We need the middle reduction gear for a robot vacuum's side brush. It turns freely on a fixed 2 mm steel pin, between bosses at heights 2.6 and 11.8 mm above the motor's face.

It is driven by a 12-tooth pinion, module 0.5, 13.5 mm away, at heights 6.3 to 11.6 mm. Below that pinion sits its own wheel, 16.7 mm across. Our gear drives a 42-tooth wheel, module 0.6, 16.2 mm away on the opposite side, at heights 2.8 to 7.6 mm. Each stage reduces by 3.5. Both neighbours are acetal with 20° teeth; the pinion is shifted by +0.3, the wheel by -0.3.

The output wheel sees 0.15 Nm when the brush jams; our gear runs at about 875 rpm. Grease for life, 300,000 a year.

Each stage reduces by 3.5, so the gear is a 42-tooth wheel of module 0.5 and a 12-tooth pinion of module 0.6 in one moulding. These counts also fit the two centre distances.

The neighbours are acetal, so this one is nylon: unlike plastics wear less on each other and run more quietly.

The wheel lies at the top, from 8.2 to 11.6 mm, and passes 0.6 mm over the output wheel. The pinion fills the height below, down to 2.8 mm, and meets the output wheel over its whole 4.8 mm face. Its +0.3 shift avoids undercut.

A jam puts 150/3.5 = 43 mNm on this gear, or 12 N on a pinion tooth: 12/(4.8 × 0.6 × 0.3) = 14 MPa.

A ring 1.5 mm deep is taken out of the wheel, so that the thick middle doesn't sink and pull the teeth out of round. The bore is 2.1 mm, and 0.2 mm is free at each end.

The model, in CadQuery:

```python
"""Brush second gear."""

import math
import cadquery as cq


def polar(r, angle):
    return r * math.cos(math.radians(angle)), r * math.sin(math.radians(angle))


# module, pinion teeth, wheel teeth
STAGES = ((0.5, 12, 32), (0.5, 12, 42), (0.6, 12, 42))
SHIFT, BACKLASH = 0.3, 0.16  # in modules
GEAR_Z = 2.8
SECOND_Z = 8.2
GEAR_TOP = 11.6
GEAR_BORE = 2.1


def involute(z, module, count, shift, phase=0):
    """The outline at height z of a spur gear of 20 degrees with a tooth at the angle phase."""
    pressure, pitch_r = math.radians(20), module * count / 2
    base_r = pitch_r * math.cos(pressure)
    tip_r = pitch_r + module * (1 + shift)
    root_r = pitch_r - module * (1.25 - shift)

    def roll(a):
        return math.tan(a) - a

    def half(r):
        thickness = (math.pi / 2 + 2 * shift * math.tan(pressure) - BACKLASH / 2) / count
        return math.degrees(thickness + roll(pressure) - roll(math.acos(min(base_r / r, 1))))

    foot_r = base_r  # above the root circle on both gears
    mid_r = 0.55 * foot_r + 0.45 * tip_r
    profile = cq.Workplane("XY", origin=(0, 0, z))
    for k in range(count):
        angle = phase + 360 * k / count

        def at(r, side):
            return polar(r, angle + side * half(r))

        start = at(root_r, -1)
        profile = profile.lineTo(*start) if k else profile.moveTo(*start)
        profile = (
            profile.lineTo(*at(foot_r, -1))
            .threePointArc(at(mid_r, -1), at(tip_r, -1))
            .lineTo(*at(tip_r, 1))
            .threePointArc(at(mid_r, 1), at(foot_r, 1))
            .lineTo(*at(root_r, 1))
        )
    return profile.close()


def second_gear():
    _, (m2, _, z2), (m3, z3, _) = STAGES
    wheel = involute(SECOND_Z, m2, z2, -SHIFT, 180 + 180 / z2).extrude(GEAR_TOP - SECOND_Z)
    pinion = involute(GEAR_Z, m3, z3, SHIFT).extrude(SECOND_Z - GEAR_Z)
    web_recess = (
        cq.Workplane("XY", origin=(0, 0, GEAR_TOP - 1.5))
        .circle((m2 * (z2 - 3.1) - 3.2) / 2)
        .circle(5 / 2)
        .extrude(1.5)
    )
    bore = cq.Workplane("XY", origin=(0, 0, GEAR_Z)).circle(GEAR_BORE / 2).extrude(GEAR_TOP - GEAR_Z)
    return wheel.union(pinion).cut(web_recess).cut(bore)


result = second_gear()
```
